Needed: 50,000 a year of a support for the free upper end of a gear pin, inside the lid of a model servo. Heights z are in mm from the servo's base.

- The pin is a hardened dowel of 2.005 with a small chamfer and its tip at z 36.8. It is already fixed at its foot. The lid comes down over it, and nobody can see it enter. The lid must come off again for service.
- The part sits in a glass-filled nylon boss whose face is at z 35.3. The lid's outer skin above it is at z 37.6 at the lowest.
- A steel gear turns on the pin below, with its top face at z 35.2.
- The pin pushes sideways with up to 100 N when the servo stalls, in both directions.

The pin has only 1.5 mm of depth here. On bare nylon 100 N would press with 100 / (2 x 1.5) = 33 MPa, and the hole would go oval as the load reverses. A brass sleeve of 4 mm outside halves that.

It needs no flange. It is pressed to the floor of its seat at z 36.9, which leaves 0.7 of nylon above it, and its lower face ends flush with the boss at 35.3, 0.1 clear of the gear.

The bore is 2.015, so the pin slides with 0.01 play and the lid lifts off. A lead-in of 0.2 at 45 degrees catches the pin, which enters unseen. At the other end a 0.1 chamfer outside starts the press. It is turned and reamed from bar in one holding, which keeps bore and outside concentric.

The part in CadQuery (millimetres):

```python
"""Upper pin bush. Pressed in the top case, down to the floor of its seat."""

import cadquery as cq

PIN_D = 2.005  # ISO 8734 dowels, 2 m6
PIN_LEAD_IN = 0.2
PIN_END_ROOM = 0.1
CENTRE_PIN_TOP = 36.8
PIN_BUSH_PLAY = 0.01
UPPER_PIN_BUSH_D, UPPER_PIN_BUSH_TOP = 4, CENTRE_PIN_TOP + PIN_END_ROOM
PIN_BOSS_Z = 35.3

bore_r, r = (PIN_D + PIN_BUSH_PLAY) / 2, UPPER_PIN_BUSH_D / 2
bush = (
    cq.Workplane("XZ")
    .polyline([
        (bore_r + PIN_LEAD_IN, PIN_BOSS_Z),
        (r, PIN_BOSS_Z),
        (r, UPPER_PIN_BUSH_TOP - 0.1),
        (r - 0.1, UPPER_PIN_BUSH_TOP),
        (bore_r, UPPER_PIN_BUSH_TOP),
        (bore_r, PIN_BOSS_Z + PIN_LEAD_IN),
    ])
    .close()
    .revolve(360, (0, 0, 0), (0, 1, 0))
)

result = bush
```
